What keeps the handwheel on a large valve? A ring nut on the bronze drive sleeve, and that is the part wanted here, 300 a year.

Datum is the top of the wheel's hub, a flat iron face from 66 to 144 mm across. The sleeve stands 28 mm above it, threaded M64x2 from 3 mm upward. The valve's screw rises through the sleeve, so the middle must stay open.

The wheel's torque goes through a key, not through this nut. But the wheel is jerked both ways for years, and the nut must not work loose. It must come off with ordinary fitter's tools, and its locking must not damage the bronze thread. It stands in plant-room air and sees only moderate warmth.

Loosening is the real load here, so the locking comes first. An M8 hole runs upright through the nut, 43 mm from the axis. A set screw in it presses on the iron hub and jacks the nut against its own thread flanks. It never touches the bronze.

That hole sets the width. With 7 mm of metal between it and the M64 thread, and the spanner slots outside it, the nut comes to 108 mm across. It is 28 mm high, level with the sleeve's top, and so uses all the thread there is.

Four slots, 14 mm wide and 6 mm deep, take a hook spanner. They run only through the upper 14 mm, so the lower half stays a full ring. The locking hole lies midway between two of them.

The nut is turned from C45 bar, milled, drilled and blackened. Edges are chamfered 1.5 mm.

The part in CadQuery (millimetres):

```python
"""Wheel nut."""

import cadquery as cq

WHEEL_THREAD, WHEEL_NUT_D, WHEEL_NUT_H, SLOTS, SLOT_W, SLOT_DEPTH, SLOT_H = 64, 108, 28, 4, 14, 6, 14
LOCK_D = 8
LOCK_R = 43


def wheel_nut_blank():
    return (
        cq.Workplane("XY")
        .circle(WHEEL_NUT_D / 2)
        .circle(WHEEL_THREAD / 2)
        .extrude(WHEEL_NUT_H)
        .edges("%CIRCLE")
        .chamfer(1.5)
    )


# for a hook spanner
slot = (
    cq.Workplane("XY")
    .box(2 * SLOT_DEPTH, SLOT_W, SLOT_H, centered=(True, True, False))
    .edges("|Z")
    .fillet(3.2)
)
slots = (
    cq.Workplane("XY", origin=(0, 0, WHEEL_NUT_H - SLOT_H))
    .polarArray(WHEEL_NUT_D / 2, 180 / SLOTS, 360, SLOTS)
    .eachpoint(lambda loc: slot.val().moved(loc), useLocalCoordinates=True)
)

lock_hole = (
    cq.Workplane("XY")
    .center(0, LOCK_R)
    .circle(LOCK_D / 2)
    .extrude(WHEEL_NUT_H)
)

result = wheel_nut_blank().cut(slots).cut(lock_hole)
```
